This is the beam of a horizontal detector arm. It travels 300 mm along a fixed saddle, 140 mm long, and holds its own drive. One a year.

Datum: the ball screw's shoulder; x along the screw, thread side plus. The screw's axis runs 43 mm above the rail's seat.
- Inside: a 15 mm rail, 470 long, its middle at x = 244, with M4 screws every 60; runners 47 wide; a bearing block 61 wide and 22 thick; a 60 mm square motor ending at x = -242.
- The screw's outer bearing plate goes on the end at x = 484, with four M5 screws and two 4 mm dowels. A 3 mm cap closes the end at x = -420, with four M5 screws.
- On the side that faces down: two optics clamps at x = 159 and 439, each with two M8 screws 45 mm apart across the arm; a camera plate with M8 screws at x = -36 and -71; and a connector hub with M8 screws at x = -286 and -406.
- Three M8 × 1 proximity switches watch the carriage from the upper side, at x = 32, 411 and 456; their junction sits on the same side at x = 244, on one M5 screw; a distance sensor sits on the face turned away from the saddle, on M5 screws at x = 426 and 458.

All told the arm weighs 25 kg, with its centre up to 360 mm from the saddle. The optics are adjusted lengthwise at set-up.

Drive and rail need a straight trough, and the optics need fixings that can slide. One channel does both: 90 × 86 mm outside, 62 mm inside, 904 mm long, from x = -420 behind the hub to 484.

Two T-slots in each side, 45 mm apart, take the M8 nuts of clamps and hub, and the M5 nut of the switches' junction, at any place along the arm. They are 11 mm deep, so the walls are 14 mm thick. The floor is also 14 mm, with the rail's seat cut 3 mm into it and two grooves underneath for the bearing block's screw heads.

Gravity bends the arm across its width. The slotted walls, 850 mm² each and 38 mm off centre, give I of about 2.4 million mm⁴. At 88 N m the stress is under 2 MPa.

I mill it from 6061 bar; an extrusion die would not pay for one piece. Floor, rail seat and the bearing block's dowel holes are cut in the same set-up, so the rail runs true to that block. The outer bearing's plate is placed by dowels in the end face; their holes need a second set-up, measured from the rail's seat.

CAD program (FreeCAD, mm):

```python
"""Arm body. x = 0 is the ball screw's shoulder; z = 0 is the floor's outer face, 54 below the screw's axis.
The trough opens toward +z, which lies level on the machine; -y faces down there."""

import FreeCAD as App
import Part
from FreeCAD import Vector

UP, DOWN, RIGHT, LEFT, FRONT = Vector(0, 0, 1), Vector(0, 0, -1), Vector(1, 0, 0), Vector(-1, 0, 0), Vector(0, -1, 0)
CLEARANCE = {3: 3.4, 4: 4.5, 5: 5.5, 6: 6.6, 8: 9, 12: 13.5}
TAP_DRILL = {3: 2.5, 4: 3.3, 5: 4.2, 6: 5, 8: 6.8, 12: 10.2}
PITCH = {3: 0.5, 4: 0.7, 5: 0.8, 6: 1, 8: 1.25, 12: 1.75}
DOWEL_D, DOWEL_L = 4, 20  # ISO 2338, m6


def drill(d, points, along, depth):
    """Cylinders to cut, from their mouths at these points."""
    return [Part.makeCylinder(d / 2, depth, Vector(*p), along) for p in points]


def clear(m, points, along, depth):
    """Through holes for screws of size m."""
    return drill(CLEARANCE[m], points, along, depth)


def tapped(m, points, along, depth, through=0):
    """Threads of this depth: blind, or with the core drilled through a piece so thick."""
    return drill(TAP_DRILL[m], points, along, through or depth + 2.5 * PITCH[m]) + drill(m, points, along, depth)


def reamed(points, along, through=0, d=DOWEL_D):
    """H7 holes for dowels: blind for half a dowel, or through a piece so thick."""
    return drill(d, points, along, through or DOWEL_L / 2 + 1)


def grid(xs, ys, zs):
    """Every combination of the given x, y and z; each is a number or several."""
    xs, ys, zs = (v if isinstance(v, (list, tuple)) else [v] for v in (xs, ys, zs))
    return [(x, y, z) for x in xs for y in ys for z in zs]


def pair(half, middle=0):
    return [middle - half, middle + half]


def row(count, pitch, middle=0):
    return [middle + pitch * (k - (count - 1) / 2) for k in range(count)]


def block(xs, ys, zs):
    """A rectangular boss or cut between these limits."""
    return Part.makeBox(*(max(v) - min(v) for v in (xs, ys, zs)), Vector(min(xs), min(ys), min(zs)))


SLOT_OPEN = 10.3
SLOT_LIP = 4.5
SLOT_WIDE = 20
SLOT_DEEP = 11
HEAD_BACK = -18
HEAD_FACE = 4
HEAD_T = HEAD_FACE - HEAD_BACK
BUFFER_L = 20
RAIL_PITCH = 60
BODY_W, BODY_H, BODY_FLOOR, BODY_INSIDE, RAIL_SEAT, SEAT_W, AXIS_Z = 90, 86, 14, 62, 11, 15.2, 54
BOTTOM_SLOT, LOW_SLOT, HIGH_SLOT, SWITCH_Z = 22.5, 22.5, 67.5, 45
BEARING_ROWS = [5, 17]
CARRIAGE_L = 140
FLOOR_DOWEL = 12.5
END_SCREW_Y, END_SCREW_Z = 38.5, [6.5, 45]
SENSOR_BACK = 42
SENSOR_RISE = 37
SENSOR_BOLT = 16

# The axis, measured along its screw
travel = 300
start = -420  # the body's end
stop = HEAD_FACE  # the first buffer's seat
overrun = 8  # from a limit switch to its buffer
half = CARRIAGE_L / 2
first = stop + BUFFER_L + half
middle = first + travel / 2
end = 2 * middle - stop
rail = end - stop - 10
rail_holes = row(int((rail - 12) // RAIL_PITCH) + 1, RAIL_PITCH, middle)
sensed = round(travel / 2 + half - overrun)
switches = [middle - sensed, middle + sensed, middle + sensed - 45]

ends = (start, end)
body = block(ends, pair(BODY_W / 2), (0, BODY_H))
body = body.cut(block(ends, pair(BODY_INSIDE / 2), (BODY_FLOOR, BODY_H)))
body = body.cut(block(ends, pair(SEAT_W / 2), (RAIL_SEAT, BODY_FLOOR)))  # the rail's seat
for side in (-1, 1):
    body = body.cut(block(ends, pair(SLOT_OPEN / 2, side * BOTTOM_SLOT), (0, SLOT_DEEP)))  # a groove for screw heads
    face, lip, floor = (side * (BODY_W / 2 - depth) for depth in (0, SLOT_LIP, SLOT_DEEP))
    for z in (LOW_SLOT, HIGH_SLOT):  # T-slots
        body = body.cut(block(ends, (face, lip), pair(SLOT_OPEN / 2, z)))
        body = body.cut(block(ends, (lip, floor), pair(SLOT_WIDE / 2, z)))

holes = tapped(4, grid(rail_holes, 0, RAIL_SEAT), DOWN, RAIL_SEAT, RAIL_SEAT)
holes += tapped(5, grid(start, pair(END_SCREW_Y), END_SCREW_Z), RIGHT, 13)
holes += tapped(5, grid(end, pair(END_SCREW_Y), END_SCREW_Z), LEFT, 13)

# M8 x 1 for the two limit switches and the reference switch
holes += drill(8, grid(switches, BODY_W / 2, SWITCH_Z), FRONT, (BODY_W - BODY_INSIDE) / 2)

# Floor screws
rows = [stop - back for back in BEARING_ROWS]
holes += clear(5, grid(rows, pair(BOTTOM_SLOT), SLOT_DEEP), UP, BODY_FLOOR - SLOT_DEEP)

# Dowels for the fixed bearing's block, then for the tail
holes += reamed(grid(HEAD_FACE - HEAD_T / 2, pair(FLOOR_DOWEL), BODY_FLOOR), DOWN, BODY_FLOOR)
holes += reamed(grid(end, pair(END_SCREW_Y), AXIS_Z), LEFT)

# Sensor
under_slot = LOW_SLOT - SLOT_WIDE / 2
holes += tapped(5, grid(pair(SENSOR_BOLT, end - SENSOR_BACK), SENSOR_RISE, 0), UP, under_slot, under_slot)

for hole in holes:
    body = body.cut(hole)

result = body.removeSplitter()
Part.show(result)
```
